- Carries the tyre of a toy robot's driven wheel, and is the loose half of its overload clutch.
- Datum: the root face of the clutch disc's teeth, on the axle; outward is positive.
- Axle: 3.2 mm across from the datum outward, with a 5.2 mm collar at 13.5 mm.
- Clutch disc: 11 mm across, 1.5 mm thick, behind the datum. Four radial teeth, 0.7 mm high with 45 degree flanks, stand between 3 and 5.2 mm radius.
- A coil spring, 4.8 mm across, presses from the collar with 3 N at a length of 6.5 mm.
- Tyre: soft, 16 mm bore, from -0.5 to 13.5 mm.
- Room: 20 mm tyre diameter, the gear case at -5.4 mm, the shoe's wall at 14.7 mm.
- Drive torque 21 mN m; it should slip at about 31. A child may press with 20 N.
- 200,000 a year.

To slip, the hub has to ride 0.7 mm outward over the teeth and still run true. So it gets a sleeve 7 mm long with a 3.3 mm bore, free on the axle. The sleeve's end is the spring's seat, which leaves the 6.5 mm to the collar.

A web 1.8 mm thick carries four pockets for the teeth, cut 0.02 mm larger so that the flanks seat fully. The inner end is recessed to 13.4 mm, so the 11 mm disc lies inside the hub. After a slip of 0.7 mm the rim still clears the shoe's wall by 0.5 mm.

The tyre is stretched over a seat of 16.6 to 16.2 mm, which narrows outward. An 18 mm flange stops it at the inner end.

ABS is stiff enough for a rim about 1.4 mm thick, and it runs on the axle only when the clutch slips. The mould parts at the flange, and the seat's taper is its draft.

The model, in build123d:

```python
"""Wheel hub, about the z axis, with z outward. The brief's datum, the root face of the clutch disc's teeth, lies at z = -2."""

import math
from build123d import *

CURVE = -1
WHEEL_D = 20
WHEEL_FROM, WHEEL_TO, TYRE_T, WEB_Z, SLEEVE_TO = -3.5, 11.5, 1.8, -2, 5
DOGS = 4
DOG_H = 0.7
AXLE_HUB_D = 3.2


def slope(degrees):
    return math.tan(math.radians(degrees))


def sin(degrees):
    return math.sin(math.radians(degrees))


def offset_corners(points, grow, closed=True):
    """The corners of an outline moved outward, or those of an open line moved to its right."""
    flat = [Vector(p[0], p[1]) for p in points]
    turning = math.copysign(1, sum(a.cross(b).Z for a, b in zip(flat, flat[1:] + flat[:1]))) if closed else 1
    out = []
    for k, here in enumerate(flat):
        ways = [(flat[(i + 1) % len(flat)] - flat[i]).normalized() for i in (k - 1, k) if closed or 0 <= i < len(flat) - 1]
        first, second = (Vector(way.Y, -way.X) * turning for way in (ways[0], ways[-1]))
        place = here + (first + second) * (grow / (1 + first.dot(second)))
        radius = points[k][2] if len(points[k]) > 2 else 0
        convex = math.copysign(1, ways[0].cross(ways[-1]).Z * turning)
        out.append((place.X, place.Y, max(radius + grow * convex, 0.2) if radius > 0 else radius))
    return out


def outline(points, z=0, grow=0):
    """The closed wire of an outline at height z."""
    points = offset_corners(points, grow)
    first = next(k for k, p in enumerate(points) if p[2] != CURVE)
    points = points[first:] + points[:first]
    at = [Vector(p[0], p[1], z) for p in points]
    runs, edges = [[]], []
    for k, (_, _, radius) in enumerate(points):
        if radius > 0:
            back, on = ((at[i % len(at)] - at[k]).normalized() for i in (k - 1, k + 1))
            half = back.get_angle(on) / 2
            start, end = (at[k] + way * (radius / slope(half)) for way in (back, on))
            edges.append(Edge.make_three_point_arc(start, at[k] + (back + on).normalized() * (radius / sin(half) - radius), end))
            runs[-1].append(start)
            runs.append([end])
        else:
            runs[-1].append(at[k])
            if radius != CURVE:
                runs.append([at[k]])
    runs[-1] += runs.pop(0)
    sides = [Edge.make_line(*run) if len(run) == 2 else Edge.make_spline(run, parameters=list(range(len(run)))) for run in runs]
    return Wire([*sides, *edges])


def turned(profile, at=(0, 0, 0), along=(0, 0, 1)):
    """A profile of (radius, height) revolved about an axis; its seam lies toward -z, or toward +y on an upright axis."""
    base = Plane(at, x_dir=(0, 1, 0) if along[2] else (0, 0, -1), z_dir=along)
    return base.location * Solid.revolve(Face(Plane.XZ.location * outline(profile)), 360, Axis.Z)


def clutch_dogs(grow=0):
    """Ridges with flanks of 45 degrees, which ride over when the wheel is forced."""
    high = DOG_H + grow
    ridge = Solid.extrude(Face(Plane.YZ.location * outline(((-high - 0.3, 0), (high + 0.3, 0), (0.3, high), (-0.3, high)), 3 - grow)), (2.2 + 2 * grow, 0, 0))
    return [Pos(0, 0, WEB_Z) * Rot(0, 0, 360 * k / DOGS) * ridge for k in range(DOGS)]


r, bore = WHEEL_D / 2 - TYRE_T, AXLE_HUB_D / 2 + 0.05
with BuildPart() as hub:
    add(turned(((bore, WEB_Z), (r - 1.5, WEB_Z), (r - 1.4, WHEEL_FROM), (r + 0.8, WHEEL_FROM), (r + 0.75, WHEEL_FROM + 1), (r + 0.1, WHEEL_FROM + 1), (r - 0.08, WHEEL_TO - 0.5), (r - 0.4, WHEEL_TO),
                (r - 1.3, WHEEL_TO), (r - 1.45, WEB_Z + 1.8), (bore + 1.3, WEB_Z + 1.8), (bore + 1.2, SLEEVE_TO), (bore + 0.09, SLEEVE_TO))))
    add(clutch_dogs(0.02), mode=Mode.SUBTRACT)

result = hub.part
```
